A gripper body hangs on this sliding rod. Two opposite hoses join it below the bracket, and they must not swing round.

Heights are from the shoulder that meets the body:

- M10 × 1 port below, metal seat at -10 mm, thread from -8 to -2.5 mm. A rubber boss, 14 mm across with a 10 mm mouth, seals on the shoulder and stands 0.5 mm above it outside.
- Two M5 barbs, each with a 6 mm stud and a fibre washer 8 mm across and 1 mm thick. The washers must clear the boss.
- Spring, 8.4 mm inside and 9.6 mm outside, from 9 to 28 mm.
- Sleeve from 28 to 45 mm, with a hexagonal bore 6 mm across flats.
- An M5 nut, 4.7 mm thick, rests on the sleeve's top and holds the rod in. It is set with threadlocker, because the spring throws it against the sleeve at every stroke.

The rod rises 12 mm against 5.5 N at most. Vacuum is 60 kPa. 5,000 a year.

The hoses fix the lower end. Their ports cross a 12 mm hexagon 5 mm above the shoulder, so the 8 mm washers start at 1 mm and clear the boss by 0.5 mm. The hexagon is 8.5 mm high. A 4.2 mm bore rises from the nose only as far as the ports; above them the rod is solid, and nothing can leak through the slide.

A short cone leads to the spring's seat at 9 mm. An 8 mm step centres the spring and ends at 16 mm, where it meets the sleeve after 12 mm of stroke.

To stop turning, the guide is a hexagon 5.9 mm across flats, with its corners turned to 6.6 mm. In the 6 mm bore it can turn about 2° either way. The M5 end is 5 mm long, with a 3.9 mm neck so the nut seats fully at 45 mm.

The rod is turned from C360 hexagon bar. The guide is milled, the ports are drilled in a jig, and the whole is nickel plated.

CAD program (build123d, mm):

```python
"""Side inlet rod. Closed at its top, with two M5 ports across its hexagon. Origin in the shoulder."""

import math
from build123d import *

NOSE_D = 10
PORT_D, PORT_P = 5, 0.8  # M5 pneumatic port
STEM_L = 50
NOSE_L = 10
NECK_D, NECK_L = 8.6, 2.5
HEX_AF = 12
ROD_BREAK = 0.15  # the usual chamfer on a sliding length's end; this rod takes BREAK instead
STOP_D = 8  # a step that centres the spring and ends the stroke
AIR_D = PORT_D - PORT_P
SLEEVE_L = 17
WASHER_BORE = 5.2
BREAK, LEAD = 0.3, 0.6  # chamfers on edges and on thread ends
LONG_SPRING_L, LONG_STROKE = 19, 12
SEAT_D = 10
GUIDE_AF, GUIDE_PLAY = 6, 0.1  # the side inlet's rod is a hexagon, and can't turn
SIDE_HEX_L, SIDE_PORT_Z = 8.5, 5  # the ports' washers stay clear of the body's boss
END_L = 5
END_NECK_D, END_NECK_L = 3.9, 1.3  # thread relief under the end nut
SIDE_ROD_L = STEM_L - END_L
SIDE_SLEEVE_Z = SIDE_ROD_L - SLEEVE_L
SIDE_SEAT_Z = SIDE_SLEEVE_Z - LONG_SPRING_L
SIDE_STOP_Z = SIDE_SLEEVE_Z - LONG_STROKE


def corners(af):
    """Radius over the corners of a hexagon."""
    return af / 2 / math.cos(math.radians(30))


def hexagon_edge(af, z0, z1):
    """A hexagon whose corners are taken off at 30 degrees on both ends."""
    face_r = af / 2 - BREAK
    rise = (corners(af) - face_r) * math.tan(math.radians(30))
    return [(face_r, z0), (corners(af), z0 + rise), (corners(af), z1 - rise), (face_r, z1)]


def thread_outline(d, length, neck_d, neck_l):
    """A thread that hangs from a shoulder at height 0, with its relief."""
    return [(d / 2 - LEAD, -length), (d / 2, LEAD - length), (d / 2, -neck_l), (neck_d / 2, -neck_l), (neck_d / 2, 0)]


def stud_outline(d, length):
    """The same without a relief: the thread runs out on its shank."""
    return [(d / 2 - LEAD, -length), (d / 2, LEAD - length), (d / 2, 0)]


def nose_outline(neck=True):
    return thread_outline(NOSE_D, NOSE_L, NECK_D, NECK_L) if neck else stud_outline(NOSE_D, NOSE_L)


def shank_outline(hex_l, seat_z, stop_z, neck=True):
    """Nose, hexagon, blend up to the spring's seat, and stroke stop of a rod."""
    seat = [(SEAT_D / 2, seat_z)] if seat_z > hex_l else []
    return [*nose_outline(neck), *hexagon_edge(HEX_AF, 0, hex_l), *seat, (STOP_D / 2, seat_z), (STOP_D / 2, stop_z)]


def slide_outline(r, stop_z, top, edge=ROD_BREAK):
    """The length of a rod that runs in the sleeve."""
    return [(r, stop_z), (r, top - edge), (r - edge, top)]


def side_rod_outline():
    end = [(r, SIDE_ROD_L - z) for r, z in reversed(thread_outline(PORT_D, END_L, END_NECK_D, END_NECK_L))]
    guide = slide_outline(GUIDE_AF / 2 + BREAK, SIDE_STOP_Z, SIDE_ROD_L, BREAK)
    return [*shank_outline(SIDE_HEX_L, SIDE_SEAT_Z, SIDE_STOP_Z), *guide, *end]


def turned(outline, af=None):
    """The solid with this outline; with af, as turned from hexagon bar."""
    bottom, top = outline[0][1], outline[-1][1]
    with BuildPart() as blank:
        with BuildSketch(Plane.XZ):
            Polygon((0, bottom), *outline, (0, top), align=None)
        revolve(axis=Axis.Z)
        if af:
            with BuildSketch(Plane.XY.offset(bottom)):
                RegularPolygon(af / 2, 6, major_radius=False)
            extrude(amount=top - bottom, mode=Mode.INTERSECT)
    return blank.part


def port_flats(z):
    """The two flats of a hexagon that take barbs, with z pointing out of them."""
    return [Location((0, side * HEX_AF / 2, z), (-90 * side, 0, 0)) for side in (-1, 1)]


with BuildPart() as rod:
    add(turned(side_rod_outline(), HEX_AF))
    with BuildSketch(Plane.XY.offset(SIDE_STOP_Z)):
        Circle(STOP_D / 2)
        RegularPolygon((GUIDE_AF - GUIDE_PLAY) / 2, 6, major_radius=False, mode=Mode.SUBTRACT)
    extrude(amount=SIDE_ROD_L - SIDE_STOP_Z, mode=Mode.SUBTRACT)
    with Locations(Plane.YX.offset(NOSE_L)):
        Hole(AIR_D / 2, NOSE_L + SIDE_PORT_Z)
    with Locations(*port_flats(SIDE_PORT_Z)):
        CounterSinkHole(PORT_D / 2, WASHER_BORE / 2, HEX_AF / 2, 90)

result = rod.part
```
